The back half of a talking toy's head, 200,000 a year, closes on a face shell whose outline at the upright seam is 43.8 mm wide and runs from 28.2 mm above the ear axis to 22.9 mm below it. From the ear axis at the seam, it must hold three LR44 cells (11.6 × 5.4 mm each) end to end crosswise, 10.3 mm down and 13.5 mm back, with 7 mm wide spring contacts and a screwed cover; a 20 mm speaker, 4 mm deep, centred 6.8 mm up; and a push button in line with a switch 20.8 mm up, whose tip is 5 mm behind the seam. The face's four 4 mm bosses, at 12.8 mm each side and 18.5 mm up and 13 mm each side and 16.3 mm down, end 5 mm ahead of the seam, a 4.4 mm square neck post enters below and ends in a 9 × 8 mm flange over the chin's floor, 28 mm ear caps with 30 mm flanges sit at the sides, and the loads are 90 N on the cell cover, 90 N upward on the head, which the post's flange holds down, and 40 N at the crown.

So many seats in one piece call for a moulding, and ABS is tough, glues well and takes thread-forming screws. The skin is 1.5 mm thick and 24 mm deep.

The cell bay is 12 mm wide with a round bottom. Ribs at its ends stand 16.4 mm apart, 0.2 mm more than the stack, so they catch the cells before a contact is crushed. The cover's hook bears under a ledge at one end, and a boss tied to the bay takes its screw at the other. Both lie near the cells' line, where a pull acts.

Four tubes reach 6 mm past the seam and slip 1 mm over the face's bosses, which locates the halves. Nineteen 1.8 mm holes let the sound out. The button lies in a dish of 8 mm radius, so a fingertip can follow it down while the shell takes most of a knock. Half openings at the sides and chin close round the ear caps and the neck post.

The model, in build123d:

```python
"""Rear shell, lying on its seam: origin on the ear axis, Y toward the crown, Z toward the back of the head."""

import math
from bisect import bisect
from functools import cache
from itertools import accumulate
from build123d import *

DRAFT, CORE_DRAFT = 1, 2  # degrees: on bosses, blocks and cores; on the sides of the skin
PLAY = 0.1
CLEAR_D = 2.3
WELL_D = 4.2
SMALL_PILOT_D = 1.35
BOSS_D, TUBE_D, SPIGOT, SCREW_FLOOR = 4, 6.3, 1, 1.5  # a screw boss enters the tube of the other half by SPIGOT
HEAD_HALF = 21.9
CROWN = 28.2
CHIN = -22.9
REAR_DEPTH = 24
TEMPLE_Y, NOSE_Y = 10, 4  # where the head is widest and deepest
HEAD_WALL = 1.5
RIDGE = 1.1
RIDGE_W, RIDGE_FROM = 12, 13.2
SIDE_RIDGE = [(11.5, 32), (16.5, 15), (17.5, 0), (30, 0), (30, 32)]
EAR_X = 20.6
EAR_TILT = 4
EAR_R = 14
EAR_FLANGE_R, EAR_FLANGE_FLAT, EAR_FLANGE_Z, EAR_FLANGE_T = 15, 14.3, -2.9, 1.1
HEAD_SCREWS = [(side * x, y) for x, y in ((12.8, 18.5), (13, -16.3)) for side in (1, -1)]
HEAD_BOSS_Z = 5  # where the face's bosses end
BUTTON_Y, BUTTON_D, BUTTON_TOP = 20.8, 5.4, 19.4  # it lies low in the ridge, so that in a fall the shell takes the blow
BUTTON_DISH_R, BUTTON_DISH_Y, BUTTON_PROUD = 8, BUTTON_Y + 1, 1  # a dish in the ridge gives a fingertip its whole stroke
BUTTON_SEAT = 10.5
SPEAKER_D = 20
SPEAKER_OPEN = 16.8
SPEAKER_Y = 6.8
SPEAKER_Z = 17.5
GRILLE_D, GRILLE_PITCH = 1.8, 3.1
BAY_D, BAY_HALF, BAY_Y, BAY_Z, BAY_WALL = 12, 9.9, -10.3, 13.5, 1.2
BAY_STOP, BAY_FLARE, BAY_CHANNEL, BAY_GROOVE = 8.2, 6, 5.2, 0.5  # the end ribs' faces and their lead-in; the room between them for the leaf, and behind them for the plate
CONTACT_W = 7
CONTACT_TAB = 2.5
COVER_T, COVER, COVER_R, COVER_PLAY = 1.6, (20.6, 14.2), 4.5, 0.25
COVER_BAR_X, COVER_BAR_Y = (-13.9, 16), (-12.6, -3.2)  # the bar from the hook to the screw; both hold it on the line of the cells
COVER_SCREW, COVER_PAD_Z = (13.3, -9.9), 16.8
HOOK_X, HOOK_Y, HOOK_LEG, HOOK_L, HOOK_T, HOOK_Z = COVER_BAR_X[0], (-11.6, -4.6), 1.5, 1.6, 1.5, 14.3  # its half of 90 N gives 30 MPa in the leg
NECK_SQUARE = 4.4
NECK_FLOOR = 2.4


def arch(y, x0, x1, high, n):
    """Half section at y, from x0 to x1 on the parting plane. n: 2 is an ellipse, 6 nearly square. Its sides lean in by the draft."""
    middle, half = (x0 + x1) / 2, (x1 - x0) / 2
    lean = min(math.tan(math.radians(CORE_DRAFT)) * high, half / 2)
    fine = []
    for k in range(401):
        turn = k * math.pi / 400
        rise = math.sin(turn) ** (2 / n) if 0 < k < 400 else 0
        fine.append(Vector(middle + (half - lean * rise) * math.copysign(abs(math.cos(turn)) ** (2 / n), math.cos(turn)), y, high * rise))
    run = [0, *accumulate((b - a).length for a, b in zip(fine, fine[1:]))]
    spots = [(bisect(run, s := run[-1] * k / 16) - 1, s) for k in range(1, 16)]
    points = [fine[0], *(fine[i] + (fine[i + 1] - fine[i]) * ((s - run[i]) / (run[i + 1] - run[i])) for i, s in spots), fine[-1]]
    ways = [Vector(-lean, 0, way * high).normalized() * (run[-1] / 16) for way in (1, -1)]
    return Edge.make_spline(points, ways, parameters=list(range(17)), scale=False)


def even(rows, count):
    """Rows at even steps, on curves that pass through the given ones and never overshoot them."""
    steps = [math.hypot(b[0] - a[0], max(abs(v - u) for u, v in zip(a[1:4], b[1:4]))) for a, b in zip(rows, rows[1:])]
    rates = [[(v - u) / h for u, v in zip(a, b)] for a, b, h in zip(rows, rows[1:], steps)]
    slopes = [rates[0], *([2 * p * q / (p + q) if p * q > 0 else 0 for p, q in zip(a, b)] for a, b in zip(rates, rates[1:])), rates[-1]]
    out = []
    for i in range(count):
        s, k = i * sum(steps) / (count - 1), 0
        while k < len(steps) - 1 and s > steps[k]:
            s, k = s - steps[k], k + 1
        t, h = s / steps[k], steps[k]
        out.append([(1 + 2 * t) * (1 - t) ** 2 * a + t * (1 - t) ** 2 * h * p + t * t * (3 - 2 * t) * b + t * t * (t - 1) * h * q
                    for a, b, p, q in zip(rows[k], rows[k + 1], slopes[k], slopes[k + 1])])
    return out


def sunk(rows, depth):
    """The rows of the surface that lies depth under theirs (over it, if negative): the path of a ball rolled along them."""
    fine, out = even(rows, 600), []
    low, high, way = fine[0][0], fine[-1][0], math.copysign(1, depth)
    for row in fine[::10] + fine[-1:]:
        y = low + depth + (row[0] - low) * (high - low - 2 * depth) / (high - low)
        near = [(r, math.sqrt(max(depth ** 2 - (r[0] - y) ** 2, 0))) for r in fine if abs(r[0] - y) <= abs(depth) + 1e-9]
        sizes = [out_way * way * min(out_way * way * r[i] - reach for r, reach in near) for i, out_way in ((1, -1), (2, 1), (3, 1))]
        out.append([y, *sizes, row[4]])
    return out


@cache
def body(rows, depth=0, count=22):
    """A smooth half body on the parting plane, lofted through rows (y, x0, x1, height, n) or (y, half width, height, n)."""
    rows = [r if len(r) == 5 else (r[0], -r[1], *r[1:]) for r in rows]
    sections = [Wire([arch(*r)]) for r in even(sunk(rows, depth) if depth else rows, count)]
    skin = Shell.make_loft(sections).face()
    ends = [e for e in skin.edges() if e.bounding_box().size.Y < 0.01]
    sides = [e for e in skin.edges() if e not in ends]
    chords = [Edge.make_line(e @ 0, e @ 1) for e in ends]
    return Solid(Shell([skin, Face(Wire(sides + chords)), *(Face(Wire(pair)) for pair in zip(ends, chords))]))


def post(at, d, z0, z1, draft=DRAFT):
    """A round boss or core pin: d across at its tip z0, and wider by the draft toward its root z1."""
    grow = abs(z1 - z0) * math.tan(math.radians(draft))
    return Solid.make_cone(d / 2, d / 2 + grow, abs(z1 - z0), Plane((*at, z0), z_dir=(0, 0, z1 - z0)))


def pad(x0, x1, y0, y1, z0, z1, draft=DRAFT):
    """A block or core with its corners at z0 as given, drawn in by the draft toward z1."""
    shrink = abs(z1 - z0) * math.tan(math.radians(draft))
    return Solid.make_loft([Wire.make_polygon([(x0 + s, y0 + s, z), (x1 - s, y0 + s, z), (x1 - s, y1 - s, z), (x0 + s, y1 - s, z)]) for s, z in ((0, z0), (shrink, z1))], ruled=True)


TURNING = {"X": Plane.ZX.rotated((180, 0, 0)), "Y": Plane.ZY.rotated((0, 180, 0)), "Z": Plane.XZ}


def turned(points, axis):
    """A solid of revolution from (radius, place along the axis) points, about X, Y or Z."""
    with BuildPart() as solid:
        with BuildSketch(TURNING[axis]):
            with BuildLine():
                Polyline(*points, close=True)
            make_face()
        revolve(axis=getattr(Axis, axis))
    return solid.part


def ball(at, d, pole=(0, 0, 1), seam=(1, 0, 0)):
    return Solid.make_sphere(d / 2, Plane(at, x_dir=seam, z_dir=pole))


def both_sides(solid):
    return [solid, solid.mirror(Plane.YZ)]


def relief(skin, shape, taper=0):
    """What of the skin lies over the flat shape."""
    return skin & extrude_up(shape, taper)


def extrude_up(shape, taper=0, high=30):
    with BuildPart() as prism:
        extrude(Pos(0, 0, -1) * shape, high, dir=(0, 0, 1), taper=taper)
    return prism.part


def head_skin(deep, depth=0):
    """Half of the head, deep from the seam: a round crown over a squarer jaw."""
    def fullness(y, widest, above, below):
        power, reach = (above, CROWN - widest) if y > widest else (below, CHIN - widest)
        return (1 - abs((y - widest) / reach) ** power) ** (1 / power)
    levels = [(CROWN + CHIN) / 2 - (CROWN - CHIN) / 2 * math.cos(math.radians(a)) for a in (1, 2.5, 5, *range(9, 175, 6), 176)]
    return body(tuple((y, HEAD_HALF * fullness(y, TEMPLE_Y, 2.4, 3.8), deep * fullness(y, NOSE_Y, 2.2, 3), 2.9) for y in levels), depth, 30)


EAR_PLACE = Pos(EAR_X, 0, 0) * Rot(0, 0, -EAR_TILT) * Rot(0, 90, 0)  # the cap's Z points out of the shell's +X side


@cache
def ear_seats():
    """The two round openings, each with the drafted groove for the cap's flange."""
    bore = turned([(0, -4.6), (EAR_R - 1, -4.6), (EAR_R - 1, EAR_FLANGE_Z), (EAR_R + 1.5 * PLAY, EAR_FLANGE_Z), (EAR_R + 1.5 * PLAY, 20), (0, 20)], "Z")
    slab = pad(EAR_FLANGE_Z - 2 * PLAY, EAR_FLANGE_Z + EAR_FLANGE_T + 2 * PLAY, -20, 20, -1, EAR_FLANGE_FLAT + PLAY, 0.6)
    groove = (Rot(0, -90, 0) * slab) & turned([(0, -5), (EAR_FLANGE_R + PLAY, -5), (EAR_FLANGE_R + PLAY, 0), (0, 0)], "Z")
    return both_sides(EAR_PLACE * (bore + groove))


def neck_notch():
    half = (NECK_SQUARE + PLAY) / 2
    return pad(-half, half, CHIN - 12, CHIN + NECK_FLOOR + 1, -1, half, 0.01)


def head_room(deep):
    """The inside of a shell, less the flats behind the ears and the floor that the neck post straddles."""
    with BuildPart() as room:
        add(head_skin(deep, HEAD_WALL))
        inside = EAR_X + EAR_FLANGE_Z - 1.2
        add(both_sides(Pos(inside, 0, 0) * Rot(0, 0, -EAR_TILT) * pad(0, 12, -35, 35, 0, 30, -DRAFT)), mode=Mode.SUBTRACT)
        add(pad(-25, 25, CHIN - 5, CHIN + NECK_FLOOR - 0.1, 0, 30, -DRAFT), mode=Mode.SUBTRACT)
    return room.part


def cover_bar(grow):
    (x0, x1), (y0, y1) = COVER_BAR_X, COVER_BAR_Y
    with BuildSketch() as bar:
        with Locations(((x0 + x1) / 2, (y0 + y1) / 2)):
            RectangleRounded(x1 - x0 + 2 * grow, y1 - y0 + 2 * grow, 1.5 + grow)
    return bar.sketch


def cover_outline(grow=0):
    with BuildSketch() as shape:
        with Locations((0, BAY_Y)):
            RectangleRounded(COVER[0] + 2 * grow, COVER[1] + 2 * grow, COVER_R + grow)
        add(cover_bar(grow))
        offset(amount=2 - grow)
        offset(amount=grow - 2)  # rounds the inside corners
    return shape.sketch


def cell_bay(wall=0):
    """The round-bottomed pocket for the stack of cells; with a wall, the outside of its box."""
    r, half, flare = BAY_D / 2 + wall, BAY_HALF + wall, 15 * math.tan(math.radians(DRAFT))
    with BuildPart() as bay:
        with BuildSketch(Plane.YZ):
            with BuildLine():
                ThreePointArc((BAY_Y - r, BAY_Z), (BAY_Y, BAY_Z - r), (BAY_Y + r, BAY_Z))
                Polyline((BAY_Y + r, BAY_Z), (BAY_Y + r + flare, BAY_Z + 15), (BAY_Y - r - flare, BAY_Z + 15), (BAY_Y - r, BAY_Z))
            make_face()
        extrude(amount=half + 1, both=True)
        add(pad(-half, half, -30, 10, BAY_Z - r - 0.5, BAY_Z + 16, -0.6), mode=Mode.INTERSECT)
    return bay.part


def bay_ribs():
    """Two at each end. The stack lands on them before a leaf is overstrained, and no cell can tip; the contact's plate stands in the grooves behind them."""
    floor, top, end, half = BAY_Z - BAY_D / 2 - 0.5, BAY_Z + 3, BAY_HALF + 1, CONTACT_W / 2 + PLAY
    with BuildPart() as ribs:
        with BuildSketch(Plane.XZ.offset(-BAY_Y)):
            Polygon((BAY_STOP, floor), (end, floor), (end, top + 10), (BAY_STOP + 10 * math.tan(math.radians(BAY_FLARE)), top + 10), (BAY_STOP + PLAY, top), align=None)
        extrude(amount=BAY_D / 2 + 1, both=True)
        for x, wide, z in ((0, BAY_CHANNEL / 2, floor - 1), (BAY_HALF - BAY_GROOVE, half, floor - 1), (0, half + PLAY, top)):
            add(pad(x, end + 1, BAY_Y - wide, BAY_Y + wide, z, top + 11, -0.5), mode=Mode.SUBTRACT)
    return both_sides(ribs.part)


def contact_slots():
    """A slot in each end of the bay's floor takes the contact's tab."""
    return both_sides(pad(BAY_HALF - 1.1, BAY_HALF + 0.01, BAY_Y - CONTACT_TAB / 2, BAY_Y + CONTACT_TAB / 2, BAY_Z - 9, BAY_Z - 4, 0.01))


def hook_window():
    """The seat is open under the cover's end; the hook passes down there and reaches under the wall."""
    opening = extrude_up(cover_bar(COVER_PLAY + 0.25), 0.6) & pad(-20, HOOK_X + HOOK_LEG + HOOK_L + 0.1, -20, 0, 5, 27, 0.6)
    return pad(HOOK_X - HOOK_L - 0.3, HOOK_X + 1, HOOK_Y[0] - 0.35, HOOK_Y[1] + 0.35, 5, HOOK_Z + HOOK_T + PLAY, 0.6) + opening


def grille_holes():
    spots = [(GRILLE_PITCH * (i + j / 2), GRILLE_PITCH * j * math.sin(math.radians(60))) for i in range(-2, 3) for j in range(-2, 3) if abs(i + j) <= 2]
    return [post((x, SPEAKER_Y + y), GRILLE_D, SPEAKER_Z + 0.5, 28, 0.5) for x, y in spots]


def head_wells():
    return [post(at, WELL_D, SCREW_FLOOR - HEAD_BOSS_Z, 28, 0.5) for at in HEAD_SCREWS]


def button_bore():
    return post((0, BUTTON_Y), BUTTON_D + 0.4, BUTTON_SEAT - 1, 28, 0.5)


def button_dish(grow=0):
    return ball((0, BUTTON_DISH_Y, BUTTON_TOP - BUTTON_PROUD + BUTTON_DISH_R), 2 * (BUTTON_DISH_R + grow), seam=(0, 1, 0))


@cache
def make_rear_shell():
    with BuildSketch() as ridge:
        with Locations((0, RIDGE_FROM + 10)):
            RectangleRounded(RIDGE_W, 20, 2)
    side_ridge = Face(Wire.make_polygon([(*p, 0) for p in SIDE_RIDGE]))
    ridges = relief(head_skin(REAR_DEPTH, -RIDGE), ridge.sketch, DRAFT), *both_sides(relief(head_skin(REAR_DEPTH, -RIDGE), side_ridge, 7))
    beyond = pad(-30, 30, -30, 30, 1, 30) - head_skin(REAR_DEPTH, 0.7)
    with BuildPart() as room:
        add(head_room(REAR_DEPTH))
        add(cell_bay(BAY_WALL), mode=Mode.SUBTRACT)
        add(pad(-BAY_HALF, BAY_HALF, CHIN, BAY_Y, BAY_Z + 0.3, 28, -DRAFT), mode=Mode.SUBTRACT)  # web from the bay to the chin
        add(extrude_up(cover_bar(1.2), -0.6) - head_skin(REAR_DEPTH, COVER_T + 1.2), mode=Mode.SUBTRACT)  # ledge under the cover
        add(pad(HOOK_X - 4, HOOK_X, COVER_BAR_Y[0] - 2, COVER_BAR_Y[1], HOOK_Z + HOOK_T + PLAY, 28, -DRAFT), mode=Mode.SUBTRACT)  # the hook bears under this
        add(pad(BAY_HALF, COVER_SCREW[0] + 4, COVER_SCREW[1] - 1.2, COVER_SCREW[1] + 1.2, COVER_PAD_Z - 6, 28, -DRAFT), mode=Mode.SUBTRACT)  # ties the screw's boss to the bay and the wall
        add(post(COVER_SCREW, 2 * BOSS_D - 1.4, COVER_PAD_Z - 1.3, 28), mode=Mode.SUBTRACT)
        add(post(COVER_SCREW, BOSS_D, COVER_PAD_Z - 6, 28), mode=Mode.SUBTRACT)
        add(post((0, SPEAKER_Y), SPEAKER_D + 2.4, SPEAKER_Z - 1.5, 28), mode=Mode.SUBTRACT)
        add(post((0, SPEAKER_Y), SPEAKER_OPEN, 28, SPEAKER_Z - 2) & head_skin(REAR_DEPTH, HEAD_WALL + 0.1))  # room for the cone
        add(post((0, BUTTON_Y), BUTTON_D + 3, BUTTON_SEAT, 28), mode=Mode.SUBTRACT)
    with BuildPart() as shell:
        add(head_skin(REAR_DEPTH))
        add(ridges)
        add(room.part, mode=Mode.SUBTRACT)
        add([post(at, TUBE_D, -HEAD_BOSS_Z - SPIGOT, 28) - beyond for at in HEAD_SCREWS])
        add(head_wells(), mode=Mode.SUBTRACT)
        add([post(at, BOSS_D + 2 * PLAY, -HEAD_BOSS_Z, -HEAD_BOSS_Z - 2, 5) for at in HEAD_SCREWS], mode=Mode.SUBTRACT)
        add([post(at, CLEAR_D, -HEAD_BOSS_Z - 1, 0) for at in HEAD_SCREWS], mode=Mode.SUBTRACT)
        add(extrude_up(Pos(0, 0, 6) * cover_outline(COVER_PLAY)) - head_skin(REAR_DEPTH, COVER_T), mode=Mode.SUBTRACT)
        add([cell_bay() - bay_ribs(), hook_window(), *contact_slots()], mode=Mode.SUBTRACT)
        add([post(COVER_SCREW, BOSS_D + 0.9, COVER_PAD_Z, 28), post(COVER_SCREW, SMALL_PILOT_D - 0.1, COVER_PAD_Z - 7, COVER_PAD_Z + 1, 0.5)], mode=Mode.SUBTRACT)
        add(post((0, SPEAKER_Y), SPEAKER_D + 2 * PLAY, SPEAKER_Z, BUTTON_SEAT - 1), mode=Mode.SUBTRACT)
        add([*grille_holes(), button_bore(), button_dish(), *ear_seats(), neck_notch()], mode=Mode.SUBTRACT)
    return shell.part


result = make_rear_shell()
```
